- Soft face of a safety bumper, low on each end of a warehouse vehicle; it touches shoes, legs and trolley wheels first.
- It covers a steel bumper 58 mm high. The front is flat for 303 mm to either side of the middle. Then it turns back, with a 6 mm outside radius, to a point 52 mm back and 340 mm out.
- Two screws hold the steel at 170 mm either side, at mid-height. Their heads are 13.6 mm across and 3.3 mm high, and must stay in reach of a key.
- The bumper trips at about 35 N and moves 10 mm.
- Dust, scuffing and floor cleaner, 5 to 40 °C.
- 300 a year.

At 300 a year a mould isn't worth having for a plain strip, so I cut this flat from 3 mm EPDM sheet and bend it round the steel as it is glued. Cured rubber keeps no bend of its own, so the two ends are clamped until the glue has set. EPDM stands up to cleaner and ageing, and it can be glued to the coated steel.

The strip is 58 high, the same as the steel, so no lip hangs over to catch and peel. Its inside bends have a radius of 6 mm and lie flat on the steel's corners.

Two 15 mm holes leave 0.7 mm round the screw heads, so the bumper comes off without disturbing the glue. The heads stand 0.3 mm proud of the rubber, which I accept.

The part in CadQuery (millimetres):

```python
"""Bumper rubber."""

import math

import cadquery as cq

BUMPER_X = 497
BUMPER_Y = 303
BUMPER_END = (445, 340)
BUMPER_H = 58
BUMPER_T = 3
PIN_Y = 170

PIN_POINTS = [(PIN_Y, 0), (-PIN_Y, 0)]
BUMPER_PATH = [
    (BUMPER_END[0] - BUMPER_X, -BUMPER_END[1]),
    (0, -BUMPER_Y),
    (0, BUMPER_Y),
    (BUMPER_END[0] - BUMPER_X, BUMPER_END[1]),
]

# The front face lies BUMPER_T outside the path, with ends square to the wings
wing_x = BUMPER_X - BUMPER_END[0]
wing_y = BUMPER_END[1] - BUMPER_Y
wing = math.hypot(wing_x, wing_y)
end_x = -wing_x + BUMPER_T * wing_y / wing
end_y = BUMPER_END[1] + BUMPER_T * wing_x / wing
corner_y = BUMPER_Y + BUMPER_T * wing_x / (wing + wing_y)
front = [(end_x, -end_y), (BUMPER_T, -corner_y), (BUMPER_T, corner_y), (end_x, end_y)]

rubber = (
    cq.Workplane("XY")
    .polyline(front + BUMPER_PATH[::-1])
    .close()
    .extrude(BUMPER_H / 2, both=True)
)

# Bends: inner corners at x = 0, outer corners at x = BUMPER_T
rubber = rubber.edges("|Z").edges(">>X[-2]").fillet(2 * BUMPER_T)
rubber = rubber.edges("|Z").edges(">>X").fillet(3 * BUMPER_T)

pins = (
    cq.Workplane("YZ", origin=(BUMPER_T, 0, 0))
    .pushPoints(PIN_POINTS)
    .circle(15 / 2)
    .extrude(-BUMPER_T)
)

result = rubber.cut(pins)
```
